A rolling rubber seal between an air piston and its fixed ring needs a reinforcement that carries the pressure, up to 5.5 bar from below, while the rubber moulded onto its lower side only seals. Take the ring's lower face as datum. The ring has a 62 mm bore with 1 mm edge radii, and eight 6.5 mm bosses on a 75 mm circle, the first at 22.5°, that pass through the seal. The piston's foot lies 11.4 mm below the datum when down and rises 19 mm. It is 46.8 mm across with a 1 mm edge radius, widens upward at 6° a side, and has a 29.9 mm spigot below. The seal must roll freely between the two and is clamped under both faces. Yearly need: 1,200.

The reinforcement must bend easily and not stretch from rim to inner edge, but it must give around its circumference: cloth that is about 50 mm across beside the lowered piston lies against the 62 mm bore at the top of the stroke, and 62 / 50 = 1.24, about a quarter more. So it is polyester cloth of the kind woven for rolling diaphragms, which gives that much around, 0.3 mm thick. It is formed on a tool to the shape it has with the piston down: a flat rim, a fold standing up between ring and piston, a 6° flank, and a flat inner edge under the piston's foot.

The gap sets the fold's radius. It is 3.1 mm with the piston down and grows to about 3.6 mm at the top of the stroke, because the piston is narrower near its foot. In the middle of the cloth's thickness the worst tension is 0.55 · 3.5 = 1.9 N/mm, against 25 N/mm for the cloth. Where the cloth turns into the clamped faces, it follows the metal's 1 mm radii.

After forming, the holes are punched: 30 mm in the middle, which the spigot centres, and eight of 6.8 mm for the bosses. The outside is 90 mm, which leaves 4.1 mm of cloth beyond each boss hole.

CAD program (CadQuery, mm):

```python
"""Diaphragm ply. The ring's lower face, the brief's datum, lies at z = 1.4."""

from math import cos, radians, sin, tan
import cadquery as cq

RING_BORE = 62
RING_SCREWS = 8
RING_CIRCLE = 75
BOSS_HOLE = 6.8
PISTON_D = 50
TAPER, TAPER_H = 6, 15
PISTON_FOOT = PISTON_D - 2 * TAPER_H * tan(radians(TAPER))
SOFT_EDGE = 1
DIAPHRAGM_D = 90
RIM_GAP = 1.4
PLY_T = 0.3
FOLD_Z = 3
CLAMP_Z = -10
DIAPHRAGM_HOLE = 30


def arc_points(x, z, radius, start, end):
    """Start, middle and end of an arc about (x, z)."""
    angles = [radians(a) for a in (start, (start + end) / 2, end)]
    return [(x + radius * cos(a), z + radius * sin(a)) for a in angles]


def fold_line(wall, rim):
    """The deflated diaphragm's section, this deep under its dry face in the fold and at the clamped edges."""
    slant = radians(TAPER)
    radius = ((RING_BORE - PISTON_FOOT) / 2 - (FOLD_Z - CLAMP_Z) * tan(slant)) / (1 + 1 / cos(slant))
    foot = PISTON_FOOT / 2 + wall / cos(slant) - rim * tan(slant)
    soft = SOFT_EDGE + wall
    foot_x = foot - soft / tan(radians(90 + TAPER) / 2)
    return [
        (DIAPHRAGM_D / 2, RIM_GAP - rim),
        *arc_points(RING_BORE / 2 - wall + soft, RIM_GAP - rim + soft, soft, 270, 180),
        *arc_points(RING_BORE / 2 - radius, FOLD_Z, radius - wall, 0, 180 - TAPER),
        *arc_points(foot_x, CLAMP_Z - rim + soft, soft, -TAPER, -90),
        (DIAPHRAGM_HOLE / 2, CLAMP_Z - rim),
    ]


def draw(sketch, points):
    """Draw a fold line onwards from its first point: straights with three arcs between them."""
    for i in (1, 4, 7):
        sketch = sketch.lineTo(*points[i]).threePointArc(points[i + 1], points[i + 2])
    return sketch.lineTo(*points[10])


start = 0
wall = PLY_T
rim = PLY_T

dry = fold_line(start, start)
wet = fold_line(wall, rim)[::-1]

section = draw(cq.Workplane("XZ").moveTo(*dry[0]), dry)
section = draw(section.lineTo(*wet[0]), wet).close()
layer = section.revolve(360, (0, 0, 0), (0, 1, 0))

holes = (
    cq.Workplane("XY")
    .polarArray(RING_CIRCLE / 2, 180 / RING_SCREWS, 360, RING_SCREWS)
    .circle(BOSS_HOLE / 2)
    .extrude(2 * RIM_GAP)
)

result = layer.cut(holes)
```
